Design the frame for a toy launcher's gears and spring striker. Shafts run along x; places are (y, z), y back from the base's centre, z above the table.

- 3 mm pins: striker (30, 85), gate (5.5, 110), bumper (13.4, 75.4). They must stand alone until the cover is on.
- 2 mm gear pins: (32.6, 88.4), (32.6, 72.3).
- Cam: 9.6 mm journal at (29, 109), up to 0.27 N m.
- Springs, at x −10: 6.5 N at (55.5, 36.5), 4.6 N at (45.3, 122.7), 7.4 N at (49.7, 99.5).
- Screwed covers close at x −13.5, over the levers, and 27.4, over the greased gears.
- Tray: a socket at x 9.9, y 21, floor z 25.6; a post at x 34, y 47, top z 33. The first cover has two feet of its own.

Striker and gate reach forward into the balls' way, which must stay free of grease. The shell leaves a radius of 69 at z 60 and 58 at z 122, but for a 5 mm screw boss at x 0, y 54, which hangs down to z 120.6. 50,000 a year.

The gears' grease must stay with them while the levers reach out to the balls, so a 1.8 mm partition splits the frame into two chambers. The gear side is walled all round; the lever side is open toward the front. One ABS moulding then holds the cam and all five pins in line, and both sides draw straight from the mould.

The 3 mm pins stand in blind bores 5 to 9 mm deep, which keeps them upright against the springs before the cover goes on. The cam turns in a bore 10.7 mm long through the partition.

The springs hook on posts 3.9 mm thick at the root. As a plain cantilever, 6.5 N at 19 mm would hold 124 / 5.8 = 21 MPa in the post, and ABS creeps under that. So the posts run on past the hooks into holes in the cover, and ribs tie the upper two to the wall.

A toe drops into the tray's socket, and a gusseted foot with a slotted hole takes the screw on the post.

CAD program (FreeCAD, mm):

```python
"""Gearbox frame, drawn with its shafts along z: (x, y, z) here is (y, z, x) of the brief. Only FRAME_EAR, an (x, y), EAR_Z and TOE_Y are named by the brief's axes."""

import math
import FreeCAD as App
import Part
from FreeCAD import Vector

WALL = 1.8
DRAFT = 0.6
SCREW_L = 10
PILOT_D = 2.15
CLEAR_D = 3.0
BOSS_D = 5.4
BAY_ROOF = 23.8
LAUNCH_ANGLE = 26
COVER_IN, PARTITION, GEAR_COVER_IN = -13.5, 9, 27.4
GEAR_FLOOR = PARTITION + WALL
FRAME_FOOT, FRAME_FRONT, FRAME_WALL = 30, 11, 1.7
FRAME_OUTLINE = [(FRAME_FRONT, FRAME_FOOT, 2), (63, FRAME_FOOT, 4), (63, 60, 20), (49.5, 130, 8), (12, 130, 10), (1.8, 116, 5), (1.8, 104, 4), (FRAME_FRONT, 97, 3)]
CHAMBER_OUTLINE = [(FRAME_FRONT + 0.5, 76, 10), (19, 54.5, 12), (49.8, 54.5, 16), (49.8, 129.8, 20.5), (8.2, 129.8, 20.5), (8.2, 101, 8), (FRAME_FRONT + 0.5, 96, 8)]
STRIKER_SCREWS, STRIKER_DOWELS = [(14, 32.6), (58.5, 72), (13.6, 126.6)], [(47, 32.6), (53.5, 110)]
GEAR_SCREWS, GEAR_DOWELS = [(15.5, 60.8), (50.8, 86), (24, 130.3)], [(45, 57.7), (44.5, 124.5)]
DOWEL_D = 2.8
DOWEL_PLAY = 0.15
FRAME_EAR = (34, 47)
EAR_W = 8
EAR_Z = 33
EAR_T = 2.5
GUSSET_T, GUSSET_H = 1.6, 12
TOE_Y = 21
TOE_W = 8
END_PLAY = 0.25
BORE_PLAY = 0.14
SEAT_PLAY = 0.11
PIN_SEAT = 3
PIN_FLOOR = 1.2
CAM_AT, STRIKER_AT, GATE_AT = (29, 109), (30, 85), (5.5, 110)
FINE = 0.5
COARSE = 0.7
MESH_IN = 0.1  # the pins stand this much closer than the pitch circles, since the load parts the gears by their play
PINION_TEETH = 10
WHEEL_TEETH = 55
OUTPUT_TEETH = 50
FIRST_PIN_ANGLE = -80
SECOND_PIN_ANGLE = -90
WHEEL_W = 2.4
PINION_W = 3.4
LAST_PINION_W = 4.4
GEAR_BOSS_D = 4.7
GEAR_START = GEAR_FLOOR + 2
SMALL_PIN_D = 2
LARGE_PIN_D = 3
LEVER_PIN_L = 24
GEAR_PIN_Z, LEVER_PIN_Z = GEAR_FLOOR - 0.7, COVER_IN + 0.4
LEVER_T, HUB_D, ARM_HALF = 3, 6.2, 3
OVERRUN = 6
BUMPER_DOWN = 17
BUMPER_D = 12
BUMPER_L = 11
POST_D = 3.8
HOOK_D = 3
POST_SUNK = 1.2
LOBE_T = 4
CAM_FACE = -2.2
JOURNAL_D = 9.6
GATE_T = 7
HUB_STEP = 0.3
MAIN_ANCHOR, GATE_ANCHOR, LEVER_ANCHOR, SPRING_PLANE = (55.5, 36.5), (45.3, 122.7), (49.7, 99.5), -10
ANCHOR_RIB_T, ANCHOR_RIB_L = 1.4, 4.4
MAIN_SPRING = dict(wire=0.6, outer=5, active_coils=50, free_length=39.5)


def tan(degrees):
    return math.tan(math.radians(degrees))


def polar(r, degrees, about=(0, 0)):
    return about[0] + r * math.cos(math.radians(degrees)), about[1] + r * math.sin(math.radians(degrees))


def bearing(a, b):
    return math.degrees(math.atan2(b[1] - a[1], b[0] - a[0]))


def turned(point, degrees, about=(0, 0)):
    return polar(math.hypot(*point), bearing((0, 0), point) + degrees, about)


def peg(at, d, root, tip, draft=DRAFT):
    """A boss or a core pin along z: d across at its root, narrowing toward its tip."""
    base, way = Vector(at[0], at[1], root), Vector(0, 0, math.copysign(1, tip - root))
    length = abs(tip - root)
    if draft:
        return Part.makeCone(d / 2, d / 2 - length * tan(draft), length, base, way)
    return Part.makeCylinder(d / 2, length, base, way)


def pegs(places, d, root, tip, draft=DRAFT):
    return [peg(at, d, root, tip, draft) for at in places]


def root_d(tip_d, length, draft=DRAFT):
    return tip_d + 2 * length * tan(draft)


def rounded(corners, grow=0, z=0):
    """A polygon of (x, y, corner radius), anticlockwise, grown all round."""
    points = [Vector(x, y, z) for x, y, r in corners]
    bends = []
    for i, point in enumerate(points):
        r = corners[i][2]
        before = (point - points[i - 1]).normalize()
        after = (points[(i + 1) % len(points)] - point).normalize()
        outward = Vector(before.y + after.y, -before.x - after.x, 0).normalize()
        turn = math.atan2(before.x * after.y - before.y * after.x, before.dot(after))
        corner = point + outward * (grow / math.cos(turn / 2))
        if r:
            radius = r + math.copysign(1, turn) * grow  # a hollow corner tightens as the outline grows
            reach = radius * math.tan(abs(turn) / 2)
            sag = math.copysign(radius * (1 / math.cos(turn / 2) - 1), turn)
            bends.append((corner - before * reach, corner - outward * sag, corner + after * reach))
        else:
            bends.append((corner, None, corner))
    edges = []
    for i, (start, middle, end) in enumerate(bends):
        if middle is not None:
            edges.append(Part.Arc(start, middle, end).toShape())
        edges.append(Part.LineSegment(end, bends[(i + 1) % len(bends)][0]).toShape())
    return Part.Wire(edges)


def drafted(corners, root, tip, grow=0):
    """An outline raised along z: true to size at its root, narrowing toward its tip."""
    lean = abs(tip - root) * tan(DRAFT)
    return Part.makeLoft([rounded(corners, grow, root), rounded(corners, grow - lean, tip)], True, True)


def oblong(x0, x1, y0, y1, corner=0):
    return [(x0, y0, corner), (x1, y0, corner), (x1, y1, corner), (x0, y1, corner)]


def block(x0, x1, y0, y1, root, tip):
    return drafted(oblong(x0, x1, y0, y1), root, tip)


FIRST_PIN = polar(COARSE * (PINION_TEETH + OUTPUT_TEETH) / 2 - MESH_IN, FIRST_PIN_ANGLE, CAM_AT)
SECOND_PIN = polar(FINE * (PINION_TEETH + WHEEL_TEETH) / 2 - MESH_IN, SECOND_PIN_ANGLE, FIRST_PIN)
OUTPUT_Z = GEAR_START + 0.2
THIRD_GEAR_Z = GEAR_START
FIRST_GEAR_Z = THIRD_GEAR_Z + LAST_PINION_W + WHEEL_W + 0.1
SECOND_GEAR_Z = FIRST_GEAR_Z + (PINION_W - WHEEL_W) / 2 - PINION_W
STRIKER_HUB = LEVER_T / 2 + HUB_STEP
GATE_HUB = GATE_T / 2 + HUB_STEP
CAM_SHOULDER = CAM_FACE + LOBE_T
PIN_BOTTOM = LEVER_PIN_Z + LEVER_PIN_L + 0.2
POST_TIP, POST_SHOULDER = COVER_IN - POST_SUNK, SPRING_PLANE + MAIN_SPRING["outer"] / 2 + 0.2
STRIKER_REST = -LAUNCH_ANGLE - OVERRUN
BUMPER_AT = turned((-ARM_HALF - BUMPER_D / 2, -BUMPER_DOWN), STRIKER_REST, STRIKER_AT)
LEVER_PINS = [STRIKER_AT, GATE_AT, BUMPER_AT]
ANCHORS = [MAIN_ANCHOR, GATE_ANCHOR, LEVER_ANCHOR]


def slab(corners, grow=0):
    return Part.Face(rounded(corners, grow, PARTITION)).extrude(Vector(0, 0, WALL))


def plate(corners, bosses, grow=0.3):
    return [slab(corners, grow)] + pegs(bosses, BOSS_D + 1, PARTITION, GEAR_FLOOR, 0)


def chamber_wall(corners, root, tip):
    lean = abs(tip - root) * tan(DRAFT)
    return drafted(corners, root, tip).cut(drafted(corners, tip, root, lean - FRAME_WALL))


def pin_seat(at, d, mouth, bottom, lead_in=0.3):
    """A blind bore with a lead-in, for the end of a pin."""
    way = math.copysign(1, bottom - mouth)
    return [peg(at, d + SEAT_PLAY, mouth, bottom, 0), peg(at, d + SEAT_PLAY + 2 * lead_in, mouth, mouth + way * (lead_in + 0.1), 45)]


def ear(at, root, gussets, gusset_end):
    """A slotted foot, drafted from its plate and true to size at its screw; the gussets stand so far beside the screw."""
    (x, y), way = at, math.copysign(1, at[0])
    tip, lean = x + way * EAR_W / 2, abs(x - root) * tan(DRAFT)
    half = max(EAR_W / 2, gussets[-1] + GUSSET_T / 2 + 0.2) + lean
    foot = block(y - half, y + half, EAR_Z - lean, EAR_Z + EAR_T + lean, root, tip)
    profile = [(EAR_Z + 1, root), (EAR_Z + GUSSET_H, root), (EAR_Z + EAR_T + 0.5, gusset_end), (EAR_Z + 1, gusset_end)]
    points = [Vector(y - EAR_W, a, b) for a, b in profile]
    wedge = Part.Face(Part.makePolygon(points + points[:1])).extrude(Vector(2 * EAR_W, 0, 0))
    for out in gussets:
        foot = foot.fuse(wedge.common(block(y + out - GUSSET_T / 2, y + out + GUSSET_T / 2, EAR_Z, EAR_Z + GUSSET_H + 3, root, gusset_end)))
    slot_y, slot_low = EAR_Z - EAR_T / 2, tip - EAR_W / 2
    slot = Part.makeBox(CLEAR_D, 2 * EAR_T, EAR_W, Vector(y - CLEAR_D / 2, slot_y, slot_low))
    slot_end = Part.makeCylinder(CLEAR_D / 2, 2 * EAR_T, Vector(y, slot_y, slot_low), Vector(0, 1, 0))
    return foot.cut(slot.fuse(slot_end)).removeSplitter()


striker_bosses, gear_bosses = STRIKER_SCREWS + STRIKER_DOWELS, GEAR_SCREWS + GEAR_DOWELS
pilot_end, cam_mouth = COVER_IN + SCREW_L + 1, CAM_SHOULDER + END_PLAY
mouths = [hub + END_PLAY for hub in (STRIKER_HUB, GATE_HUB, BUMPER_L / 2)]

plates = plate(FRAME_OUTLINE, striker_bosses + LEVER_PINS)
plates += plate(CHAMBER_OUTLINE, gear_bosses, 0.4)
plates.append(slab(oblong(TOE_Y - TOE_W / 2, TOE_Y + TOE_W / 2, BAY_ROOF + WALL, FRAME_FOOT + 1, 0.8)))
frame = plates[0].multiFuse(plates[1:]).removeSplitter()

solids = [chamber_wall(FRAME_OUTLINE, PARTITION, COVER_IN).cut(block(-5, FRAME_FRONT + 3, FRAME_FOOT + 3, 140, COVER_IN, PARTITION))]  # open toward the front, where the balls pass
solids.append(chamber_wall(CHAMBER_OUTLINE, GEAR_FLOOR, GEAR_COVER_IN))
solids += pegs(striker_bosses, BOSS_D + 0.3, PARTITION, COVER_IN) + pegs(gear_bosses, BOSS_D + 0.2, GEAR_FLOOR, GEAR_COVER_IN)
solids.append(ear(FRAME_EAR, GEAR_FLOOR, [0], FRAME_EAR[0] - EAR_W / 2))
solids += [peg(at, HUB_D, PARTITION, mouth) for at, mouth in zip(LEVER_PINS, mouths)] + pegs(LEVER_PINS, BOSS_D, GEAR_FLOOR, PIN_BOTTOM + PIN_FLOOR)
solids += [peg(FIRST_PIN, GEAR_BOSS_D, GEAR_FLOOR, THIRD_GEAR_Z - END_PLAY), peg(SECOND_PIN, GEAR_BOSS_D, GEAR_FLOOR, SECOND_GEAR_Z - END_PLAY)]
solids += [peg(CAM_AT, JOURNAL_D + 2 * WALL, GEAR_FLOOR, OUTPUT_Z - END_PLAY), peg(CAM_AT, JOURNAL_D + 2 * WALL, PARTITION, cam_mouth)]
solids += pegs(ANCHORS, POST_D + 0.1, PARTITION, POST_SHOULDER) + pegs(ANCHORS, HOOK_D, POST_SHOULDER, POST_TIP)
for at, reach in ((GATE_ANCHOR, ANCHOR_RIB_L + 0.6), (LEVER_ANCHOR, ANCHOR_RIB_L)):  # ribs tie these posts to the wall
    solids.append(block(at[0], at[0] + reach, at[1] - ANCHOR_RIB_T / 2, at[1] + ANCHOR_RIB_T / 2, PARTITION, POST_SHOULDER + 0.5))
frame = frame.multiFuse(solids).removeSplitter()

holes = [peg(CAM_AT, root_d(JOURNAL_D + BORE_PLAY + 0.06, OUTPUT_Z - cam_mouth), cam_mouth, OUTPUT_Z), peg(CAM_AT, JOURNAL_D + 1, cam_mouth, cam_mouth + 0.4, 45)]
holes += pegs(STRIKER_SCREWS, PILOT_D, COVER_IN, pilot_end) + pegs(STRIKER_SCREWS, PILOT_D + 0.7, GEAR_FLOOR, pilot_end)
holes += pegs(GEAR_SCREWS, PILOT_D, GEAR_COVER_IN, GEAR_FLOOR + 1)
holes += pegs(STRIKER_DOWELS, DOWEL_D + DOWEL_PLAY, COVER_IN, PARTITION - 1) + pegs(GEAR_DOWELS, DOWEL_D + DOWEL_PLAY, GEAR_COVER_IN, GEAR_FLOOR + 1)
holes += pegs(STRIKER_DOWELS, DOWEL_D + DOWEL_PLAY + 0.8, COVER_IN, COVER_IN + 0.5, 45)  # lead-ins
for at, mouth in zip(LEVER_PINS, mouths):  # deep seats keep the pins upright against the springs until the cover is on
    fit = PIN_BOTTOM - PIN_SEAT
    holes += pin_seat(at, LARGE_PIN_D, mouth, PIN_BOTTOM)
    holes.append(peg(at, root_d(LARGE_PIN_D + SEAT_PLAY + 0.01, fit - mouth), mouth, fit))
for at, mouth in ((FIRST_PIN, THIRD_GEAR_Z), (SECOND_PIN, SECOND_GEAR_Z)):
    holes += pin_seat(at, SMALL_PIN_D, mouth - END_PLAY, GEAR_PIN_Z)

result = frame.cut(holes).removeSplitter()
Part.show(result)
```
